Two folding blades hang between this part and an upper plate. It bolts to a motor turning at 4,600 rpm, outdoors. From the rotor axis, with z = 0 on the motor's seat:

- Motor: 23 mm seat, two M3 threads on an 18 circle, and a pilot 8 across and 1.8 high with an M4 thread.
- Hinges: at x ±31, upright. Each has a 5.96 steel sleeve, 8.3 long, seated 1.4 deep in both plates, and an M3 button-head screw (5.7 x 1.65) from below.
- Upper plate: 5.5 above this part's top face; it needs support near the middle.
- Blade roots: rounded to 9.7 behind the hinge. Their flat shoulders must be stopped at 92 and 95 degrees of fold.
- A 9 x 1.5 O-ring under each root presses on it across 0.15 of play, for drag.

Each blade pulls 860 N outward, lifts 31 N and bends its root with 2.6 N m. 4,000 a year.

Half of each blade's pull, 430 N, comes into this plate through the sleeve's seat. With the sleeve's chamfer off, 1.1 of depth bears: 66 MPa, or 131 if the bending threw the whole pull on this seat, which 6061-T6 still bears. At this volume it is milled from plate and anodised.

Two posts, 5.5 high and 18 wide, grow from the plate. They carry the upper plate and stop the fold. Their outer faces stand at x 20.6, 0.7 clear of the round roots, and fall back 8 degrees to each side, so a root's shoulder lands flat.

The plate is 6.3 thick. That holds the sleeve's seat above and the sunk screw head below, with 2.3 between. Each O-ring lies in a groove 1.05 deep, so with the play it is squeezed by 0.3.

An 8 mm recess centres the plate on the pilot. Pockets under the posts save about 2.5 g.

The model, in build123d:

```python
"""Lower hub plate."""

import math
from build123d import *

HUB_PCD = 18
PILOT_D = 8
PILOT_DEPTH = 1.9
HINGE_X = 31
LOWER_T = 6.3
HUB_GAP = 5.5
FLANGE_T = 1.8
LOWER_FLANGE = [(8.7, 11.5), (12.5, 9.6), (31, 10.2), (38.3, 5.5)]
LOWER_STEP = [(8.7, 11.5), (13.5, 7.5), (26, 7.5), (31, 8.8), (37, 4.8)]
LOWER_PLAN = [(8.7, 11.5), (13.5, 7.5), (29, 7.5), (36, 4.6)]
POST_X0, POST_X1, POST_W, POST_BEVEL = 12.2, 20.6, 18, 8
PLATE_R, STEP_Z = 2.5, 2.3
HUB_HEAD, CENTRE_HEAD, HINGE_HEAD, HEAD_BORE, M3_HOLE = 3.1, 2.6, 2.6, 6, 3.2
RELIEF_X, RELIEF_L, RELIEF_W, RELIEF_DEPTH = 19.5, 12, 10, 4
SLEEVE_D = 6
SLEEVE_SINK = 1.4
ROOT_PLAY = 0.15
DRAG_BORE, DRAG_CORD, DRAG_SQUEEZE, DRAG_GROOVE_W = 9, 1.5, 0.3, 2  # an O-ring under each root presses with about 60 N, for a drag of 0.2 N m
DRAG_R, DRAG_DEPTH = (DRAG_BORE + DRAG_CORD) / 2, DRAG_CORD - DRAG_SQUEEZE - ROOT_PLAY
BELOW = (Align.CENTER, Align.CENTER, Align.MAX)
ABOVE = (Align.CENTER, Align.CENTER, Align.MIN)


def tan(degrees):
    return math.tan(math.radians(degrees))


def level(z):
    return Plane.XY.offset(z)


def both_sides(points):
    """An outline from its right half."""
    return [*points, *[(-x, y) for x, y in reversed(points)]]


def all_round(points):
    """An outline from the quarter that runs from the y axis to the x axis."""
    return both_sides([*[(x, -y) for x, y in points], *reversed(points)])


def rounded(points, radius):
    with BuildSketch() as outline:
        Polygon(*points, align=None)
        fillet(outline.vertices(), radius)
    return outline.sketch


def plate_outline(quarter):
    return rounded(all_round(quarter), PLATE_R)


def hinge_places():
    return [(HINGE_X, 0), (-HINGE_X, 0)]


def post_face(y):
    """A point on the post's outer side, which falls back from its middle."""
    return POST_X1 - abs(y) * tan(POST_BEVEL), y


def post_outline():
    return rounded([(POST_X0, -POST_W / 2), *map(post_face, (-POST_W / 2, 0, POST_W / 2)), (POST_X0, POST_W / 2)], 0.8)


def relief_pocket():
    with BuildSketch() as pocket:
        with Locations((RELIEF_X, 0)):
            RectangleRounded(RELIEF_L, RELIEF_W, PLATE_R)
    return pocket.sketch


with BuildPart() as plate:
    extrude(plate_outline(LOWER_PLAN), STEP_Z)
    extrude(level(STEP_Z) * plate_outline(LOWER_STEP), LOWER_T - FLANGE_T - STEP_Z)
    extrude(level(LOWER_T) * plate_outline(LOWER_FLANGE), -FLANGE_T)
    # two posts bear the upper plate and end the blades' fold
    for outline, z, amount, mode in ((post_outline(), LOWER_T, HUB_GAP, Mode.ADD), (relief_pocket(), 0, RELIEF_DEPTH, Mode.SUBTRACT)):
        with BuildSketch(level(z)):
            with PolarLocations(0, 2):
                add(outline)
        extrude(amount=amount, mode=mode)
    Cylinder(PILOT_D / 2, PILOT_DEPTH, align=ABOVE, mode=Mode.SUBTRACT)
    for places, hole, bore, depth in (([(0, 0)], 4.3, 8.2, CENTRE_HEAD), (both_sides([(HUB_PCD / 2, 0)]), M3_HOLE, HEAD_BORE, HUB_HEAD), (hinge_places(), M3_HOLE, SLEEVE_D, SLEEVE_SINK)):
        with Locations(*[(x, y, LOWER_T) for x, y in places]):
            Cylinder(hole / 2, LOWER_T, align=BELOW, mode=Mode.SUBTRACT)
            Cylinder(bore / 2, depth, align=BELOW, mode=Mode.SUBTRACT)
    # the hinge screws' heads are sunk below, and the drag rings' grooves lie above
    with Locations(*hinge_places()):
        Cylinder(HEAD_BORE / 2, HINGE_HEAD, align=ABOVE, mode=Mode.SUBTRACT)
    with BuildSketch(level(LOWER_T)):
        with Locations(*hinge_places()):
            Circle(DRAG_R + DRAG_GROOVE_W / 2)
            Circle(DRAG_R - DRAG_GROOVE_W / 2, mode=Mode.SUBTRACT)
    extrude(amount=-DRAG_DEPTH, mode=Mode.SUBTRACT)

result = plate.part
```
